- Keeps dirt out of an air cylinder's ports from our bench to the customer's. It holds no pressure and is thrown away afterwards.
- The port: G1/8 female thread, 9.73 mm at the roots and 8.8 mm at the crests, threaded for 10.7 mm below a flat seat. Take that seat as the datum.
- The seat is 18 mm wide; along the cylinder it ends 7.5 mm from the port's centre on one side and 6.5 mm on the other.
- It is pushed in by thumb and pulled out with bare, perhaps oily, fingers. It must not drop out in a box.
- 10,000 a year; moulds have two parts and no slides.

Screwing a plug in takes time, so this one is pushed in and wedges. It is soft polyethylene, which yields to the thread without marking it.

The hollow stem tapers by 3 degrees a side from 9.2 mm at its root. It reaches about 8 mm below the seat, well within the thread. A low conical cap, 13 mm across, covers the mouth. It touches only with its rim, which lands on the seat all round. On the seat's 6.5 mm side the rim of a 16 mm cap would hang up to 1.5 mm past the edge, which would leave a gap up to 0.26 mm high for dirt.

For oily fingers there is a loop: two thin straps run to a round bar, 3.4 mm thick and 12.5 mm long, 22 mm from the centre. Pulling it lifts the cap from one edge and peels the stem out. The straps have 1 mm blends at cap and bar, where they would tear first.

The mould parts in the loop's plane. The stem has no ribs, because they wouldn't strip out of their half, soft as the material is: the core that hollows the stem stands in the same half, so the wall can't give inward, and a rib only 0.2 mm high would be 0.17 mm too big for the gap it must pass. The plain stem, 9.15 mm at the seat, wedges in the 8.8 mm crests down to 3.4 mm below the seat, and a taper of 3 degrees a side holds by friction.

CAD program (build123d, mm):

```python
"""Port plug. Umbrella cap on a hollow tapered stem, with a loop to pull it by. The stem points to -Z, the loop to -X.

z = 0 is the middle plane of the straps; the port's seat is at z = -0.45, under the cap's rim.
"""

import math
from build123d import *

EDGE_BREAK = 0.3
LEAD_IN = 0.5
PLUG_WALL = 0.9
PLUG_D, PLUG_CROWN_D, PLUG_CROWN = 13, 6.5, 1.5  # the seat ends 6.5 from the port's centre on one side
PLUG_STEM_D, PLUG_STEM_LENGTH = 9.2, 8.5  # at its root; it wedges in the thread
PLUG_TIP_WALL, PLUG_TIP_LEAD = 0.7, 0.2  # the lead comes off the radius; no ribs, they wouldn't strip
PLUG_TAPER, PLUG_DRAFT = 3, 0.5  # degrees, outside and inside
PLUG_LOOP_WIDTH, PLUG_WINDOW, PLUG_WINDOW_LENGTH = 11.5, 6.5, 18.8
PLUG_BLEND = 1  # where the straps meet cap and bar
PLUG_BAR_D, PLUG_BAR_LENGTH, PLUG_BAR_END, PLUG_BAR_AT = 3.4, 12.5, 1, 22


def tan(degrees):
    return math.tan(math.radians(degrees))


def turned(points):
    """A solid of revolution about Z from its half section, given as (radius, z)."""
    with BuildPart(mode=Mode.PRIVATE) as solid:
        with BuildSketch(Plane.XZ):
            with BuildLine():
                Polyline(points, close=True)
            make_face()
        revolve(axis=Axis.Z)
    return solid.part


def stem_radius(z):
    return PLUG_STEM_D / 2 + z * tan(PLUG_TAPER)


rim, crown, half, tip = PLUG_D / 2, PLUG_CROWN_D / 2, PLUG_WALL / 2, -PLUG_STEM_LENGTH
ceiling = PLUG_CROWN - PLUG_WALL
root = ceiling - (ceiling + half) * (PLUG_STEM_D / 2 - crown) / (rim - crown)
hollow = stem_radius(tip) - PLUG_TIP_WALL
with BuildPart() as plug:
    with BuildSketch() as loop:  # the two straps
        with Locations((-PLUG_BAR_AT / 2, 0)):
            Rectangle(PLUG_BAR_AT, PLUG_LOOP_WIDTH)
            Rectangle(PLUG_WINDOW_LENGTH, PLUG_WINDOW, mode=Mode.SUBTRACT)
        Circle(rim)
        fillet([corner for corner in loop.vertices() if corner.X > -PLUG_BAR_AT + EDGE_BREAK and abs(corner.Y) > EDGE_BREAK], PLUG_BLEND)
        Circle(rim - LEAD_IN, mode=Mode.SUBTRACT)
    extrude(amount=half, both=True)
    add(turned([(0, PLUG_CROWN), (crown, PLUG_CROWN), (rim, half), (rim, -half), (rim - LEAD_IN, -half), (stem_radius(root), root),
                (stem_radius(tip + LEAD_IN), tip + LEAD_IN), (stem_radius(tip) - PLUG_TIP_LEAD, tip), (hollow, tip), (hollow - (ceiling - tip) * tan(PLUG_DRAFT), ceiling), (0, ceiling)]))
    with BuildPart(mode=Mode.PRIVATE) as bar:
        Cylinder(PLUG_BAR_D / 2, PLUG_BAR_LENGTH, rotation=(90, 0, 0))
        fillet(bar.edges().filter_by(GeomType.CIRCLE), PLUG_BAR_END)
    with Locations((-PLUG_BAR_AT, 0)):
        add(bar.part)

result = plug.part
```
